This floor closes a shallow box in a 1.02 t tracked carrier and carries its power pack and tanks; 30 are needed a year. With x to the left and y to the rear, it fills the tub between x ±416, y -540 and y 520, its top 60 mm above the tub's 4 mm floor. It rests on two 12 mm ribs at y ±165, whose uprights rise through it within 60 mm of each side. M10 mounts stand at (±205, 195), (±205, 455) and (0, -320). M8 screws come at x -315 and -165 with y -469 and 99, at x 135 and 385 with y -376 and -256, and at x 104.5 and 319.5 with y -55. An oil drain at (-240, -60) must be reached from below, and a 175 x 242 battery rests at (212, -55). The hitch puts 2.9 kN m into the front wall, and a tow eye pulls 8 kN from the rear.

The deck works as the upper flange of a box, so I make it one flat plate welded to ribs and walls. It is S355, laser-cut, then drilled and tapped. Deck and floor lie 57 mm apart between their middles, so 2.9 kN m becomes 51 kN along the plate. At the weakest line, y -55, three windows and two holes leave 376 mm of width; at 10 mm thick that is 14 MPa. Strength would allow less, but 10 mm gives the M10 mounts a thread one diameter deep without welded nuts.

That reserve pays for five windows with 25 mm corners, which take out about 17 kg. One gives access to the oil drain. The one under the battery is 120 x 180, so the battery still rests on about 30 mm of plate all round. Slots 12.6 mm wide and 66 mm deep let the deck drop over the ribs' uprights.

The model, in OpenSCAD:

```openscad
// Deck. With the tub's floor it makes a box that takes the moments of hitch and outriggers.

$fn = 96;

SIDES = [-1, 1];  // right, left
WELD_GAP = 0.3;  // play of a piece that is put through a cut hole and welded
OUTRIGGERS = [[165, 420], [-165, 350]];
TUB_HALF = 420;
TUB_T = 4;
TUB_FRONT = -540;
TUB_REAR = 520;
TUB_IN = TUB_HALF - TUB_T;
RIB_T = 12;
RIB_UPRIGHT = 60;
DECK_T = 10;
DECK_WINDOWS = [  // x, y, width, length
    [0, 335, 300, 270],
    [0, -30, 170, 210],
    [0, -440, 170, 130],
    [-240, -170, 150, 400],
    [212, -55, 120, 180]
];
CRANK_Y = 150;
BELL_L = 110;
PUMP_L = 305;
PUMP_Y = CRANK_Y - BELL_L;
GEAR_PUMP_Y = PUMP_Y - PUMP_L;
ENGINE_FEET = [for (s = SIDES, y = [195, 455]) [s * 205, y]];
PROP_MOUNT = [0, GEAR_PUMP_Y - 55];
TANK_X = -240;
TANK_Y = -185;
TANK_L = 530;
TANK_FOOT = [200, 75, 6];
TANK_SCREWS = 150;
FUEL_X = 260;
FUEL_Y = -316;
FUEL_SCREWS = [250, 120];
BATTERY = [175, 242, 175];
BATTERY_AT = [212, -55];
CLAMP_SCREW = 20;

function corners(centre, w, h) =
    [for (i = SIDES, j = SIDES) [centre[0] + i * w / 2, centre[1] + j * h / 2]];

TANK_HOLES = corners([TANK_X, TANK_Y], TANK_SCREWS, TANK_L + TANK_FOOT[1] / 2);
FUEL_HOLES = corners([FUEL_X, FUEL_Y], FUEL_SCREWS[0], FUEL_SCREWS[1]);
CLAMP_HOLES = [for (s = SIDES) [BATTERY_AT[0] + s * (BATTERY[0] / 2 + CLAMP_SCREW), BATTERY_AT[1]]];

module holes(d, places) {
    for (p = places)
        translate(p) circle(d = d);
}

module rounded_rectangle(width, length, r) {
    offset(r = r)
        square([width - 2 * r, length - 2 * r], center = true);
}

module deck() {
    translate([0, 0, -DECK_T])
        linear_extrude(height = DECK_T)
            difference() {
                translate([-TUB_IN, TUB_FRONT])
                    square([2 * TUB_IN, TUB_REAR - TUB_FRONT]);
                for (s = SIDES, o = OUTRIGGERS)
                    translate([s * TUB_IN, o[0]])
                        square([2 * (RIB_UPRIGHT + 6), RIB_T + 2 * WELD_GAP], center = true);
                for (w = DECK_WINDOWS)
                    translate([w[0], w[1]])
                        rounded_rectangle(w[2], w[3], 25);
                holes(10, concat(ENGINE_FEET, [PROP_MOUNT]));
                holes(8, concat(TANK_HOLES, FUEL_HOLES, CLAMP_HOLES));
            }
}

deck();
```
